We need 50,000 a year of the standing shaft at the belt end of a conveyor roller, which must go in between fixed rails and is then held against one of them by an M8 bolt at 20 Nm. Taking the inner face of its two side-by-side 6002 bearings (15 mm bore, inner rings 20.4 mm outside) as zero, the bearings reach to 18 mm, the roller's end face lies at 26 mm, and the rail at 32 to 33 mm, nominally 32.5 mm. A DIN 471 circlip and a 4.7 mm long pressed-on spacer sit on the shaft outside the bearings; totes and belts together load it with 390 N, up to 24 mm from the rail, it is wiped down wet, and an ordinary spanner must hold it while the bolt is tightened.

Fixed rails decide this shaft: it has to stand back while the roller goes in and reach the rail once bolted. It slides 3 mm in its bearings, between a circlip and a 19 mm collar that touches only the inner rings. Pushed in, it ends at 30.5 mm, 1.5 mm short of the nearest rail; drawn out it reaches 33.5 mm, 0.5 mm past the farthest.

It is turned from stainless 303, for wet wiping and easy cutting. The seat is 14.988 mm, so that it slides in the 15 mm bearings.

The M8 thread is 15 mm deep in a 20 mm blind hole, so no water passes through the shaft into the roller. The bolt clamps with 20 / (0.2 × 0.008) = 12.5 kN. Over half the 13 mm flats that resists 81 Nm of tilting, against 390 N × 24 mm = 9.4 Nm.

The flats are 13 mm across, for a common spanner, and 6.5 mm long. At nominal rails they stand wholly outside the roller's end face.

The model, in FreeCAD:

```python
"""Idle shaft."""

import FreeCAD as App
import Part
from FreeCAD import Vector
from math import radians, tan

SEAL_L = 5
BIG = (15, 32, 9, 20.4)
SLIP = 0.012
AXLE_D = BIG[0] - SLIP
COLLAR_D = 19
CLIP_D, CLIP_W = 14.3, 1.1  # DIN 471 groove
IDLE_AF, IDLE_FLATS, IDLE_COLLAR = 13, 6.5, 3  # flats for an ordinary spanner
IDLE_OUT, IDLE_FLOAT = 4.5, 3  # drawn pushed in; it slides out of its bearings to meet the rail, and takes up the tube's growth
IDLE_THREAD, IDLE_CORE, IDLE_TAP_L, IDLE_DRILL_L = 8, 6.8, 15, 20  # M8 for the rail's bolt
IDLE_CLIP, IDLE_BACK, HEAD_RECESS = 2 * BIG[2], -IDLE_FLOAT - IDLE_COLLAR, SEAL_L + IDLE_FLOAT
IDLE_L = IDLE_CLIP + HEAD_RECESS + IDLE_OUT


def section(*points):
    """Half section of a round piece, from (radius, z) corners."""
    corners = [Vector(0, radius, z) for radius, z in points]
    return Part.Face(Part.makePolygon(corners + corners[:1]))


def sleeve(outside, bore, length):
    return Part.makeCylinder(outside / 2, length).cut(Part.makeCylinder(bore / 2, length))


def idle_shaft_outline():
    axle, collar = AXLE_D / 2, COLLAR_D / 2
    return [(collar, IDLE_BACK), (collar, -IDLE_FLOAT), (axle, -IDLE_FLOAT), (axle, IDLE_L - 0.6), (axle - 0.3, IDLE_L)]


r, core, tapped, drilled = IDLE_THREAD / 2, IDLE_CORE / 2, IDLE_L - IDLE_TAP_L, IDLE_L - IDLE_DRILL_L
half = section((0, IDLE_BACK), *idle_shaft_outline(), (r + 0.3, IDLE_L), (r, IDLE_L - 0.3), (r, tapped),
               (core, tapped), (core, drilled), (0, drilled - core * tan(radians(20))))
shaft = half.revolve(Vector(0, 0, 0), Vector(0, 0, 1), 360)
shaft = shaft.cut(sleeve(COLLAR_D, CLIP_D, CLIP_W).translated(Vector(0, 0, IDLE_CLIP)))

flats = Part.makeCylinder(COLLAR_D / 2, IDLE_FLATS, Vector(0, 0, IDLE_L - IDLE_FLATS))
flats = flats.cut(Part.makeBox(2 * COLLAR_D, IDLE_AF, IDLE_FLATS,
                               Vector(-COLLAR_D, -IDLE_AF / 2, IDLE_L - IDLE_FLATS)))
shaft = shaft.cut(flats)

result = shaft.removeSplitter()
Part.show(result)
```
